A nylon track sprocket is bolted to a 7075-T6 aluminium hub by four M8 screws on a 64 mm circle, and one of these parts goes round each screw, to carry the drive and keep the screw's clamping force off the nylon. The sprocket's web is 11 mm thick with a 16 mm washer on its outer face, and web and hub can be bored to suit, the hub up to 3 mm deep. The four share 25 N m in both directions, each screw is tightened to 18 N m (about 11 kN), and 800 are needed a year for wet outdoor use.

Under a 16 mm washer alone, 11 kN would press on nylon with about 80 MPa; it would creep and the screw would go slack. A steel sleeve from washer to hub takes that force instead.

It is 13 mm long: 11 mm through the web and 2 mm into a pocket in the hub, so it is also a dowel. Each one carries 25 / 0.032 / 4 = 195 N, which is 1.5 MPa on the nylon.

The bore is 8.4 mm for the screw and the outside 12 mm, for a press fit in the web. With 0.3 mm chamfers the end faces have 47 mm², so the clamping force gives about 240 MPa. That is too much for mild steel, so I use C45. The hub's pocket takes the same pressure, and its 7075-T6 yields only at about 500 MPa. Eight hundred plain sleeves a year suit turning from bar, with zinc plating against rust.

CAD program (CadQuery, mm):

```python
"""Drive bush. A hollow dowel: it takes a hub screw's preload off the nylon, and keys the sprocket to the hub."""

import cadquery as cq

EDGE_BREAK = 0.3
WEB_T = 11
BUSH_D = 12
BUSH_BORE = 8.4
BUSH_PILOT = 2
BUSH_L = WEB_T + BUSH_PILOT


bush = (
    cq.Workplane("XY")
    .circle(BUSH_D / 2)
    .extrude(BUSH_L)
    .edges("%CIRCLE")
    .chamfer(EDGE_BREAK)
    .faces(">Z")
    .workplane()
    .hole(BUSH_BORE)
)

result = bush
```
